The front half of a toy tank's left track only has to look like one. It hangs in a side pod that later swings away as a robot's arm, and must never touch the floor. Measure x back from the front screw, y outward from the tank's middle, z up from the floor.

The pod's skirt covers it above z 27.5, with its inner face at y 45.1. Screw bosses, 4.8 mm across, end at y 40.4: x 0 and 22 at z 37, x 71 at z 32.6. The pod's nose is at x -27. The rear track's round front end reaches x 75.3 at z 15.5. Above it a fender, from z 29 to 33.4 and out to y 44.1, starts at x 77.

Inboard, keep clear of the chest (y 23 at the nose, y 30 from x -1 to 26, all above z 18), of the robot's belly under it (y 22.6) and legs behind it (y 26 as far as the base), of two links that cross above z 26, and of the base (y 36 from x 53 back; leave 3 mm). A bracket fills x 37 to 62 above z 28, and x 30 to 69 above z 37.5, from y 35 out. 200,000 a year.

From the side one sees wheels and links, and from ahead a broad track; nothing else needs to exist. So this is a single ABS moulding: a web 1.6 mm thick, a band round its edge with raised track links, and four wheel faces of 19.4 mm standing out to y 44.9, just inside the skirt. The lowest link stays 4.2 mm above the floor.

At the nose the band is 20 mm wide, from y 24.2, as it shows from the front. Further back it narrows in steps, first to y 29.6 under the chest and then to y 40.2, which clears the base by 4 mm. Behind the nose its upper run is cut away inboard, where the links cross.

Behind the skirt the web rises into two screw ears, with a gap between them for the bracket. Each screw point is a cup that takes the end of the skirt's boss, so the cups locate the track and the screws only clamp 1.4 mm of plastic.

The part in FreeCAD (millimetres):

```python
"""Front track left.

x runs back from the pod's nose, so the front screw is at x 27. Outward is -y; heights on SIDE count outward.
"""

import math
import FreeCAD as App
import Part
from FreeCAD import Vector

SEAT = 1.4
DRAFT = 1
RIB_DRAFT = 0.6
CLEAR_D = 2.6
NEST_D = 5.1
CUP_D = 7.8
POD_IN = 23.5
FRONT_RUN = [(12, 24.5, 10.4), (35, 17.5, 11.4), (63, 15.5, 10.6), (89.7, 15.5, 10.6)]
FRONT_ROLLERS = [(24, 26), (51.5, 24), (79, 24)]
WHEEL_FACE_R = 9.7
WEB_IN, WEB_OUT, BAND_OUT, FACE_OUT = 40.9, 42.5, 44.2, 44.9
GROUSER_PITCH, GROUSER_W, GROUSER_H = 3.9, 2.2, 0.7
TRACK_SCREWS = [(27, 37), (49, 37), (98, 32.6)]
POD_SEAT = 39
SIDE = Vector(0, -1, 0)


def on_side(u, v, h):
    """The point at (x, z) and that height on SIDE."""
    return Vector(u, -h, v)


def polar(at, r, angle):
    return at[0] + r * math.cos(math.radians(angle)), at[1] + r * math.sin(math.radians(angle))


def rect(u0, u1, v0, v1):
    return [(u0, v0), (u1, v0), (u1, v1), (u0, v1)]


def direction(a, b):
    return (Vector(*b) - Vector(*a)).normalize()


def inset(points, by):
    """The outline drawn in by so much, with mitred corners."""
    by *= math.copysign(1, sum(a[0] * b[1] - b[0] * a[1] for a, b in zip(points, points[1:] + points[:1])))
    out = []
    for before, here, after in zip(points[-1:] + points, points, points[1:] + points[:1]):
        a, b = direction(before, here), direction(here, after)
        mitre = (a + b) * (by / (1 + a.dot(b)))
        out.append((here[0] - mitre.y, here[1] + mitre.x))
    return out


def strip(path, width):
    """The outline of a line of that width."""
    ways = [direction(a, b) for a, b in zip(path, path[1:])]
    mitres = [(a + b) * (width / 2 / (1 + a.dot(b))) for a, b in zip(ways[:1] + ways, ways + ways[-1:])]
    return [(u - s * m.y, v + s * m.x) for s in (1, -1) for (u, v), m in list(zip(path, mitres))[::s]]


def polygon(points):
    return Part.Face(Part.makePolygon(points + points[:1]))


def sewn(faces):
    shell = Part.makeCompound(faces)
    shell.sewShape()
    return Part.makeSolid(shell)


def between(low, high):
    walls = [polygon([a, b, d, c]) for a, b, c, d in zip(low, low[1:] + low[:1], high, high[1:] + high[:1])]
    return sewn([polygon(low), polygon(high)] + walls)


def taper(points, h0, h1, draft):
    """An outline at height h0, extruded to h1; it narrows by the draft on the way."""
    far = inset(points, abs(h1 - h0) * math.tan(math.radians(draft)))
    return between([on_side(u, v, h0) for u, v in points], [on_side(u, v, h1) for u, v in far])


def block(u0, u1, v0, v1, h0, h1, draft):
    return taper(rect(u0, u1, v0, v1), h0, h1, draft)


def peg(at, d, h0, h1, draft):
    height = abs(h1 - h0)
    way = SIDE * math.copysign(1, h1 - h0)
    return Part.makeCone(d / 2, d / 2 - height * math.tan(math.radians(draft)), height, on_side(*at, h0), way)


def bore(at, d, h0, h1):
    return Part.makeCylinder(d / 2, h1 - h0, on_side(*at, h0), SIDE)


def turned(profile, at):
    """A half section of (radius, height), revolved."""
    face = polygon([on_side(at[0] + r, at[1], h) for r, h in profile])
    return Part.makeSolid(face.revolve(on_side(*at, 0), SIDE, 360))


def tangents(circles):
    """The angle, seen from its centre, at which a belt leaves each of the circles (u, v, radius), anticlockwise."""
    return [math.degrees(math.atan2(b[1] - a[1], b[0] - a[0]) - math.acos((a[2] - b[2]) / math.dist(a[:2], b[:2]))) for a, b in zip(circles, circles[1:] + circles[:1])]


def belt(circles, h, grow=0):
    """The edges of a belt round circles, at height h: an arc and a line for each circle."""
    edges, out = [], tangents(circles)
    for (*at, r), (*to, r2), on, off in zip(circles, circles[1:] + circles[:1], out[-1:] + out, out):
        start, middle, end = [on_side(*polar(at, r + grow, a), h) for a in (on, on + (off - on) % 360 / 2, off)]
        edges.append(Part.Arc(start, middle, end).toShape())
        edges.append(Part.LineSegment(end, on_side(*polar(to, r2 + grow, off), h)).toShape())
    return edges


def lobe(circles, h0, h1, draft, grow=0):
    """As taper, for the outline of a belt round circles."""
    low = belt(circles, h0, grow)
    high = belt(circles, h1, grow - abs(h1 - h0) * math.tan(math.radians(draft)))
    faces = [Part.Face(Part.Wire(low)), Part.Face(Part.Wire(high))]
    for at, arc, far_arc in zip(circles, low[::2], high[::2]):
        flank = Part.makeLine(arc.Vertexes[0].Point, far_arc.Vertexes[0].Point)
        sweep = math.degrees(arc.LastParameter - arc.FirstParameter)
        faces.append(flank.revolve(on_side(at[0], at[1], 0), SIDE, sweep))
    for line, far_line in zip(low[1::2], high[1::2]):
        (a, b), (c, d) = [[v.Point for v in edge.Vertexes] for edge in (line, far_line)]
        faces.append(polygon([a, b, d, c]))
    return sewn(faces)


def along_path(edges, distance):
    """Point and direction at that distance along the edges."""
    for edge in edges:
        if distance < edge.Length:
            break
        distance -= edge.Length
    parameter = edge.getParameterByLength(distance)
    return edge.valueAt(parameter), edge.tangentAt(parameter)


def track_band(run, inner, shown):
    """Band, grousers and web of a dummy track, open toward the hull; grousers stand where shown(x, z) holds."""
    path, grousers = belt(run, 0), []
    for k in range(int(sum(edge.Length for edge in path) / GROUSER_PITCH)):
        at, way = along_path(path, k * GROUSER_PITCH)
        corners = []
        for along, high in ((-1.2, -0.5), (1.2, -0.5), (0.75, GROUSER_H), (-0.75, GROUSER_H)):
            along *= GROUSER_W / 2
            corners.append((at.x + way.x * along + way.z * high, at.z + way.z * along - way.x * high))
        if shown(at.x, at.z):
            grousers.append(taper(corners, BAND_OUT, inner, -RIB_DRAFT))
    band = lobe(run, BAND_OUT, inner, -RIB_DRAFT).fuse(grousers).removeSplitter()
    hollows = [lobe(run, WEB_IN, inner - 1, -RIB_DRAFT, -2.3), lobe(run, WEB_OUT, BAND_OUT + 1, -3, -2.2)]
    hollows += [bore(at, 2 * min(r - 1.9, WHEEL_FACE_R - 0.9), WEB_OUT, BAND_OUT + 1) for *at, r in run]
    return band.cut(hollows).removeSplitter()


def wheel_face(at, r=WHEEL_FACE_R):
    """Rim, dished ring, spokes and hub."""
    low = WEB_OUT - 0.3
    rim = [(r - 1.5, low), (r + 0.5, low), (r, FACE_OUT), (r - 1, FACE_OUT)]
    hub = [(0, low), (2.2, low), (1.9, 44.2), (0.8, 44.2), (0.7, 43.6), (0, 43.6)]
    ring = [(4.6, low), (7, low), (6.7, 44.2), (4.8, 43.7)]
    rings = [turned(section, at) for section in (rim, hub, ring)]
    return rings + [taper(strip([polar(at, 1.6, a), polar(at, 5.2, a)], 1.1), low, WEB_OUT + 0.6, 3) for a in range(30, 360, 60)]


def sprocket_teeth(at, r, angles):
    return [taper(strip([polar(at, r - 0.6, a), polar(at, r + 0.6, a)], 1.6), WEB_OUT, FACE_OUT - 0.1, 3) for a in angles]


def roller(at):
    return turned([(2.4, WEB_OUT - 0.3), (3.8, WEB_OUT - 0.3), (3.5, 43.8), (2.5, 43.8)], at)


def make_front_track_left():
    inner = POD_IN + 0.7
    track = track_band(FRONT_RUN, inner, lambda x, z: z < 24 or x < 6 and z < 31)
    wheels = [solid for at in FRONT_RUN for solid in wheel_face(at[:2])]
    teeth = sprocket_teeth(FRONT_RUN[0][:2], WHEEL_FACE_R - 0.1, range(160, 270, 22))
    track = track.fuse(wheels + teeth).removeSplitter()
    rollers = [solid for at in FRONT_ROLLERS for solid in (roller(at), peg(at, 2.4, WEB_OUT - 0.3, 43.4, 5))]
    track = track.fuse(rollers).removeSplitter()
    # the upper run is cut away inboard for the links; the band narrows toward the tail, to pass the legs and the base
    track = track.cut([
        block(17, 110, 21.5, 45, inner - 1, WEB_IN, RIB_DRAFT),
        block(26, 110, 0, 30, inner - 1, 29.6, RIB_DRAFT),
        block(57, 110, 0, 30, inner - 1, 40.2, RIB_DRAFT),
    ]).removeSplitter()
    # screw ears behind the skirt, and room for the link bracket
    track = track.cut([
        block(56, 91.5, 27.9, 40, 39, 47, 0),
        taper([(56, 27), (75, 25), (75, 40), (56, 40)], WEB_OUT, 47, 0),
    ]).removeSplitter()
    track = track.fuse([
        taper([(21, 30), (55, 27), (55, 41.6), (21, 41.6)], WEB_IN, WEB_OUT, 0),
        taper([(92.5, 23), (99.5, 18), (102.4, 29), (102.4, 37), (92.5, 37)], WEB_IN, WEB_OUT, 0),
    ]).removeSplitter()
    track = track.fuse([peg(at, CUP_D, POD_SEAT, WEB_IN + 0.5, -3) for at in TRACK_SCREWS]).removeSplitter()
    nests = [peg(at, NEST_D, POD_SEAT + SEAT, 47, -DRAFT) for at in TRACK_SCREWS]
    holes = [bore(at, CLEAR_D, 38, 41) for at in TRACK_SCREWS]
    return track.cut(nests + holes).removeSplitter()


result = make_front_track_left()
Part.show(result)
```
